The front panel of a bench machine is an extrusion, open at the back, and its left end needs closing. Take the top rear corner of the panel as datum, y to the rear, z up. The panel's outer skin runs through (0, 0), (−52, −32), (−52, −60), (−26, −76) and (−26, −125), with corner radii of 0.5, 8, 10, 4 and 1 mm. The panel's wall is only 3 mm, but it has solid metal for a thread of up to M3 round (−6, −12), (−46, −53) and (−20, −117). Behind y = 0 stands the machine's side wall. Your outer face must lie flush with it; we saw the panel to suit your thickness. Operators lean and brush against this corner, so nothing may stand out or cut. Indoor use, 300 a year.

This is a flat closing plate that people touch, so I cut it by laser from 5052 sheet and have it tumbled, which takes the edge off all round, then anodised. A moulded cap would need a tool, which 300 a year would hardly repay.

The outline repeats the panel's skin with the same radii, closed by a straight rear edge at y = 0 against the side wall.

Three M3 countersunk screws go into the three solid spots. They sit at the top, the nose and the foot, so each end of the outline is held. The sheet is 4 mm thick: the countersink takes 1.7 mm, and 2.3 mm is left under it. In 2 mm sheet only 0.3 mm would be left. The holes are drilled and countersunk in a jig after the laser.

CAD program (FreeCAD, mm):

```python
"""Left end cap."""

import math

import FreeCAD as App
import Part
from FreeCAD import Vector

CLEARANCE = {3: 3.4, 4: 4.5, 5: 5.5, 6: 6.6, 8: 9}  # ISO 273 medium
SUNK_HEAD = 2.24  # ISO 10642: head over thread diameter
BASE_H = 125
NOSE, NOSE_TOP, NOSE_BOTTOM = 52, 32, 60
APRON, APRON_TOP = 26, 76  # the upright face under the nose
END_CAP_T = 4
END_CAP_SCREWS = ((-6, -12), (-46, -53), (-20, -117))
RIGHT = Vector(1, 0, 0)


def outline(corners):
    """A face in y and z through corners (y, z, radius)."""
    points = [Vector(0, y, z) for y, z, radius in corners]
    arcs = []
    for i, corner in enumerate(points):
        radius = corners[i][2]
        before = (points[i - 1] - corner).normalize()
        after = (points[(i + 1) % len(points)] - corner).normalize()
        half = before.getAngle(after) / 2
        middle = (before + after).normalize()
        reach = radius / math.tan(half)
        arcs.append((
            corner + before * reach,
            corner + middle * (radius / math.sin(half) - radius),
            corner + after * reach,
        ))
    edges = []
    for arc, following in zip(arcs, arcs[1:] + arcs[:1]):
        edges.append(Part.Arc(*arc).toShape())
        edges.append(Part.LineSegment(arc[2], following[0]).toShape())
    return Part.Face(Part.Wire(edges))


def countersink(shape, places, m, depth):
    """Cuts countersunk screw holes that run along x from their heads at places."""
    head = SUNK_HEAD * m / 2
    for p in places:
        shape = shape.cut(Part.makeCylinder(CLEARANCE[m] / 2, depth, p, RIGHT))
        shape = shape.cut(Part.makeCone(head, m / 2, head - m / 2, p, RIGHT))
    return shape


def front_skin():
    return [(0, 0, 0.5), (-NOSE, -NOSE_TOP, 8), (-NOSE, -NOSE_BOTTOM, 10), (-APRON, -APRON_TOP, 4), (-APRON, -BASE_H, 1)]


cap = outline([*front_skin(), (0, -BASE_H, 0.5)]).extrude(RIGHT * END_CAP_T)
cap = countersink(cap, [Vector(0, y, z) for y, z in END_CAP_SCREWS], 3, END_CAP_T)

result = cap
Part.show(result)
```
